Thrusters outside an underwater vehicle's frame wear a light cage: two flat rings, kept apart by four of these parts. Three thrusters have one, so twelve are needed a year.

- The rings' facing sides are 80 mm apart. Each ring is 2 mm thick, with 3.4 mm holes on a 52 mm radius about the thruster's axis.
- M3 lock nuts, 4 mm high, go on outside both rings.
- The thruster's duct has a radius of 47 mm and must not be touched.
- Load: the vehicle leans sideways on a pole with 34 N at the free ring, shared by four.
- Chlorinated water, and frequent handling.

Stainless 316 bar stands the pool water without a coating that would chip. Each post is turned down and threaded at both ends.

The shank is 5 mm thick and 80 mm long between shoulders, which set the rings' distance. Its surface stays 2.5 mm off the duct. Each M3 end is 7 mm long: 2 mm for the ring, 4 mm for the nut and 1 mm to spare.

Taken as a cantilever, a post bears 8.5 x 80 = 680 N mm. That is 55 MPa in the shank. The thin thread would suffer far more, but the shoulder takes the moment as long as the nut's clamping keeps it shut all round. Between the 3.4 mm hole and the 5 mm shoulder, the seat has an area of 10.56 mm2 and a section modulus of 9.65 mm3, so that takes 680 x 10.56/9.65 = 744 N. An M3 nut gives it at about 0.45 N m beyond its own drag, and pulls the thread to 148 MPa. About half of that torque, 0.23 N m, and the drag, up to 0.43 N m, also twist the thread, whose polar section modulus is 3.18 mm3: 660/3.18 = 208 MPa. Together they make √(148² + 3 x 208²) = 389 MPa. Soft 316 yields at 205 MPa and won't do: the bar must be ordered cold-drawn, with a yield of at least 450 MPa, as A4-70 screws have.

The model, in CadQuery:

```python
"""Cage post."""

import cadquery as cq

CAGE_L = 80
CAGE_STUD = 7

stud = CAGE_STUD
post = (
    cq.Workplane("XZ")
    .polyline([(0, -stud), (1.1, -stud), (1.5, 0.4 - stud), (1.5, 0), (2.5, 0), (2.5, CAGE_L), (1.5, CAGE_L),
               (1.5, CAGE_L + stud - 0.4), (1.1, CAGE_L + stud), (0, CAGE_L + stud)])
    .close()
    .revolve(360, (0, 0, 0), (0, 1, 0))
)

result = post
```
